Design the driven pulley on the hollow input shaft of a robot joint's reducer. Datum: the shaft's end face, z upward.

- Shaft Ø38 outside, with six M3 threads, 7 mm deep, on a 33.5 mm circle in its end.
- A cable sleeve Ø26 stands in the shaft's bore and turns at another speed. Its upper end has a head Ø26.7, over which the pulley must pass.
- The belt is 3GT, 276 mm long and 15 mm wide, and runs from z = -1.5 to 13.5. The motor's pulley is equal, and 66 mm away.
- A fixed deck lies at z = -5.
- A separate disc, 1.5 mm thick, goes on top under the same screws, to guide the belt.
- 3.4 N m at the peak, up to 5,625 rpm.
- 800 a year.

Belt length less twice the centre distance leaves 144 mm for the two half wraps: 48 teeth. Their grooves end at Ø42.7, so there is room for the shaft inside.

I turn the pulley from 3GT bar of 6061, which comes with its teeth, and anodise it. It is 16 mm wide, 0.5 more than the belt at each edge. A recess Ø38, 2 mm deep, centres it on the shaft's end. That leaves 2.4 mm of metal under the grooves, and 3 mm of air over the deck.

The bore is 28 mm: 1 mm clear of the sleeve, and 0.65 clear of its head. Six screws pass through 3.4 mm holes. At the peak they must supply 3.4 N m / 16.75 mm / 6 = 34 N of friction each, so a key is not needed.

The model, in CadQuery:

```python
"""Shoulder pulley, with its underside at z = 0. The shaft's end face, the brief's datum, is at z = 2 here."""

import math
import cadquery as cq

LEAD_IN = 0.5
CLEAR = {3: 3.4, 4: 4.5, 5: 5.5, 6: 6.6}


def tip_radius(teeth):
    return round(teeth * BELT_PITCH / math.pi / 2 - PITCH_LINE, 2)


SHAFT = 38
HUB_CIRCLE = 33.5
PULLEY_BORE = 28
BELT_PITCH = 3
PITCH_LINE = 0.38
GROOVE_R, GROOVE_DEPTH, GROOVE_EDGE = 0.92, 1.17, 0.25  # takes the round 3GT tooth, R0.85 and 1.14 high
JOINT_TEETH = 48
JOINT_PULLEY_W = 16
PULLEY_RECESS = 2


def seated(d, depth):
    """A bore with its lead-in."""
    return (
        cq.Workplane("XZ")
        .polyline([(0, 0), (d / 2 + LEAD_IN, 0), (d / 2, LEAD_IN), (d / 2, depth), (0, depth)])
        .close()
        .revolve(360, (0, 0, 0), (0, 1, 0))
    )


def toothed(teeth, width):
    """3GT pulley bar: round grooves with rounded entries."""
    tip = tip_radius(teeth)
    grooves = (
        cq.Workplane("XY")
        .polarArray(tip - GROOVE_DEPTH + GROOVE_R, 0, 360, teeth)
        .circle(GROOVE_R)
        .extrude(width)
    )
    return cq.Workplane("XY").circle(tip).extrude(width).cut(grooves).edges("|Z").fillet(GROOVE_EDGE)


pulley = (
    toothed(JOINT_TEETH, JOINT_PULLEY_W)
    .cut(seated(SHAFT, PULLEY_RECESS))
    .faces(">Z")
    .workplane(origin=(0, 0, 0))
    .hole(PULLEY_BORE)
    .polarArray(HUB_CIRCLE / 2, 0, 360, 6)
    .hole(CLEAR[3])
)

result = pulley
```
